- Upright conductor that gathers the current of eight battery strings, 16 A each, and passes up to 125 A to a feeder at its foot. Three stand side by side: plus, midpoint and minus.
- Datum: the lower feeder bolt; z up, all joints on the centreline, mm.
- Feeder: bar 25 × 5 lying against the front face, M8 bolts at z 0 and 30.
- String leads: ring lugs for M5 on the rear face, at z 110.5 and every 177.8 above, eight in all. They are fitted from the rear.
- Insulating supports: M6 bolts at z 225.5 and every 355.6 above, four in all.
- Neighbouring bars at a pitch of 35, 384 V between the outer two; clearance at least 5.5.
- A guard leaves room from z −35 to 1470.
- Fault current 5 kA. Indoors without fans, 95% humidity.
- 3,000 a year.

A conductor without fans should run cool, so I choose flat copper of 25 × 5. At 125 A it carries 1 A/mm², and 125 / (16 × 5) = 1.6 A/mm² beside a feeder hole. Even with the full current over its whole length it would lose only 125² × 0.0175 × 1.38 / 125 = 3 W.

The width of 25 matches the feeder and leaves 10 mm between neighbours. The bar is sawn to 1380, which ends it 12.4 beyond the top string joint.

The string joints are tapped M5 right through the 5 mm of copper, so no nut has to be held in front. Feeder and support holes are plain, 9 and 6.6.

In a 5 kA fault, neighbours push with 143 N/m. Between supports that bends the bar edgewise with 0.143 × 355.6² / 8 / 511 = 4.4 MPa, which is harmless.

Tin keeps the joints from oxidising in damp air. Epoxy covers the rest, so that only the joints are bare.

The part in OpenSCAD (millimetres):

```openscad
// Riser bar. Its origin is the middle of the front face's lower edge, z up;
// the brief's datum, the lower feeder bolt, lies at z 12.5 here.

$fn = 96;

M5 = 5;
CLEAR_M6 = 6.6;  // ISO 273 medium
CLEAR_M8 = 9;
ROWS = 8;
ROW_PITCH = 4 * 44.45;
FIRST_SHELF = 488;
SHELF_Z = [for (row = [0 : ROWS - 1]) FIRST_SHELF + row * ROW_PITCH];
BAR_W = 25;
BAR_T = 5;
BAR_END = [12.5, 42.5];  // holes of a bar end 25, DIN 43673
SUPPORT_Z = [for (row = [0 : 2 : ROWS - 1]) SHELF_Z[row] + 155];
RISER_Z0 = 405;
RISER_Z1 = 1785;
TAP_Z = 40;
SPLICE_Z = [for (hole = BAR_END) RISER_Z0 + hole];
eps = 0.1;

// Holes through the bar's thickness, at heights over the ground on which the cabinet stands; the bar starts at RISER_Z0.
module holes(d, heights) {
    for (z = heights)
        translate([0, BAR_T + eps, z - RISER_Z0])
            rotate([90, 0, 0])
                cylinder(d = d, h = BAR_T + 2 * eps);
}

difference() {
    translate([-BAR_W / 2, 0, 0])
        cube([BAR_W, BAR_T, RISER_Z1 - RISER_Z0]);
    holes(CLEAR_M8, SPLICE_Z);
    holes(CLEAR_M6, SUPPORT_Z);
    holes(M5, [for (z = SHELF_Z) z + TAP_Z]);
}
```
